Four cross members span the top of a crawler's open frame, at 50 and 290 mm either side of mid-length. Each is 20 mm wide. Please design the lengthwise member that ties them together from below; two are fitted per vehicle, 108 mm either side of the centre line, so four a year.

It is welded to the underside of all four, and its ends finish flush with the frame's ends, 300 mm from mid-length. Hands will meet those ends when people carry the vehicle. A sensor leaves 33 mm of height below the cross members.

When the vehicle is hoisted, 1,100 N enters through the two middle cross members. Assume that the two stringers carry it alone to the outer ones. Seawater reaches everything.

Hoisting puts 275 N on each stringer at each middle cross member. Those points lie 240 mm from the outer supports, so the moment is 275 × 0.24 = 66 N·m.

A 20 mm square 6061 tube with a 2 mm wall has a section modulus of 787 mm³ and sees 84 MPa. That stays under the 115 MPa or so at which welded 6061 yields, and the case is a harsh one. The tube takes 20 of the 33 mm of height, and its flat top gives a straight weld line under every cross member.

It is sawn from stock and milled to 600 mm. The open ends let it flood and drain. Because hands touch them, their outer and inner edges are broken by 0.3 mm. A piece this long is awkward to tumble, so the mill does that in the same job. No holes are needed.

The part in OpenSCAD (millimetres):

```openscad
// Stringer.

$fn = 96;

BODY_Y = 300;
BAR = 20;
BAR_WALL = 2;
EDGE_BREAK = 0.3;  // on cut edges that a hand meets, where the piece is too large to tumble

eps = 0.01;

// A square bar along y, with its end edges broken.
module bar(length, w) {
    hull() {
        cube([w, length - 2 * EDGE_BREAK, w], center = true);
        cube([w - 2 * EDGE_BREAK, length, w - 2 * EDGE_BREAK], center = true);
    }
}

// The square bore along y, flared at both mouths.
module bore(length, w) {
    flare = EDGE_BREAK + eps;
    cube([w, length + 2 * eps, w], center = true);
    for (a = [-90, 90])
        rotate([a, 0, 0])
            translate([0, 0, length / 2 - EDGE_BREAK])
                linear_extrude(height = flare, scale = (w + 2 * flare) / w)
                    square(w, center = true);
}

difference() {
    bar(2 * BODY_Y, BAR);
    bore(2 * BODY_Y, BAR - 2 * BAR_WALL);
}
```
